- Steadies the lower end of a vertical ball screw sideways; thrust is taken elsewhere.
- Datum: x = y = 0 on the screw's axis, z = 0 at the block's underside.
- One 608 bearing, 8 x 22 x 7, fitted from below and fixed with retaining compound. Its height is set by the screw, whose shoulder is at z 7.
- Mounting plate: face at y 31; 5 mm dowels standing 6 out at x ±6, z 6; M4 screws from behind at x ±14, z 6.
- The ball nut's four screws, at x ±13.9, y ±8 above the block, are tightened last with a key from below.
- The nut comes down to z 18, with a 5 mm buffer ring between.
- A slide passes at y -22, and its guide's carriage at x -22.
- 400 a year.

Since the screw sets the bearing's height, the block must not fix it a second time. The seat is 7.3 deep for a 7 mm bearing and 0.03 over its diameter, so the ring finds its place and the compound holds it there. A 16 mm bore above passes the screw.

With the nut stopping at 18 and the ring taking 5, there are 13 mm of height. I use 12, which leaves 3.5 mm of metal above and below the dowels. The block is milled from 6061, 40 wide and 50 deep, with its seat bored.

Four 4.5 mm holes run through it in line with the nut's screws. Without them the block would stand in the way of a straight key once the screw is mounted. They leave 2.7 mm of wall to the bearing seat.

For the dowels there is one round hole and one slot of 6 x 5.03 mm, both 7 deep, so a tip never bottoms.

The part in build123d (millimetres):

```python
"""Foot block."""

import math
from build123d import *

UP = Vector(0, 0, 1)
FRONT = Vector(0, -1, 0)


def grid(xs, ys, zs):
    """Every point with one of these x, y and z; a single number stands for itself."""
    xs, ys, zs = (v if isinstance(v, (list, tuple)) else [v] for v in (xs, ys, zs))
    return [Vector(x, y, z) for x in xs for y in ys for z in zs]


def pair(half, middle=0):
    return [middle - half, middle + half]


def sin(angle):
    return math.sin(math.radians(angle))


def cos(angle):
    return math.cos(math.radians(angle))


PITCH = {3: 0.5, 4: 0.7, 5: 0.8, 6: 1, 8: 1.25}  # ISO metric coarse
CLEAR = {3: 3.4, 4: 4.5, 5: 5.5, 6: 6.6, 8: 9}  # ISO 273 medium
LEAD_IN, RUNNING_PLAY = 0.5, 0.03
DOWEL_D = 5
DOWEL_L = 12
DOWEL_SLOT = (6, DOWEL_D + RUNNING_PLAY)  # takes up the scatter in the distance of two dowels: length, width
DOWEL_ROOM = DOWEL_L / 2 + 1  # depth of a blind hole or slot for a dowel's free end
RING_PLAY = 0.03  # for the retaining compound round an outer ring
SCREW_Y = -31
SCREW_BEARING = (8, 22, 7, 12.5)  # 608: bore, outside, width, inner ring
SUPPORT_W = 40
SUPPORT_NOSE = 19
SUPPORT_BORE = 16
FOOT_SEAT = SCREW_BEARING[1] + RING_PLAY
FOOT_BLOCK_H = 12
SUPPORT_SCREW_X, SUPPORT_DOWEL_X = 14, 6
NUT_SCREWS = grid(pair(16 * cos(30)), pair(16 * sin(30)), 0)


def facing(spot, way):
    return Plane(spot, z_dir=way).location


def boss(spots, way, d, length, mode=Mode.ADD):
    with Locations(*[facing(spot, way) for spot in spots]):
        Cylinder(d / 2, length, align=(Align.CENTER, Align.CENTER, Align.MIN), mode=mode)


def drill(spots, way, d, depth):
    boss(spots, way, d, depth, Mode.SUBTRACT)


def seat(spots, way, d, depth):
    """A bored seat with its lead-in."""
    drill(spots, way, d, depth)
    with Locations(*[facing(spot, way) for spot in spots]):
        Cone(d / 2 + LEAD_IN, d / 2, LEAD_IN, align=(Align.CENTER, Align.CENTER, Align.MIN), mode=Mode.SUBTRACT)


def hole_and_slot(spots, way, hole_depth, slot_depth):
    """For a pair of dowels: a reamed hole places the piece, and a slot that points at the hole keeps it from turning."""
    first, second = spots
    seat([first], way, DOWEL_D, hole_depth)
    for flare, depth, taper in ((0, slot_depth, 0), (LEAD_IN, LEAD_IN, 45)):
        with BuildSketch(Plane(second, x_dir=second - first, z_dir=way)) as slot:
            SlotOverall(*[side + 2 * flare for side in DOWEL_SLOT])
        extrude(slot.sketch, depth, taper=taper, mode=Mode.SUBTRACT)


def blind_tap(spots, way, size, depth):
    """A thread of that depth, in a hole drilled three pitches deeper."""
    drill(spots, way, size, depth)
    drill(spots, way, round(size - PITCH[size] + 0.001, 1), depth + 3 * PITCH[size])


def support_holes(x, height):
    """Where a block on the ball screw's axis meets the back plate."""
    return grid(pair(x), -SCREW_Y, height / 2)


def support_body(width, nose, height):
    """A block round the ball screw's axis, on two dowels and screwed to the back plate from behind."""
    with BuildSketch() as plan:
        with Locations((0, -nose)):
            Rectangle(width, nose - SCREW_Y, align=(Align.CENTER, Align.MIN))
        fillet(plan.vertices().group_by(Axis.Y)[0], 3)
    extrude(plan.sketch, height)
    blind_tap(support_holes(SUPPORT_SCREW_X, height), FRONT, 4, 8)
    hole_and_slot(support_holes(SUPPORT_DOWEL_X, height), FRONT, DOWEL_ROOM, DOWEL_ROOM)


with BuildPart() as housing:
    support_body(SUPPORT_W, SUPPORT_NOSE, FOOT_BLOCK_H)
    seat(grid(0, 0, 0), UP, FOOT_SEAT, SCREW_BEARING[2] + 0.3)  # the bearing finds its own depth
    drill(NUT_SCREWS, UP, CLEAR[4], FOOT_BLOCK_H)  # key holes
    drill(grid(0, 0, 0), UP, SUPPORT_BORE, FOOT_BLOCK_H)

result = housing.part
```
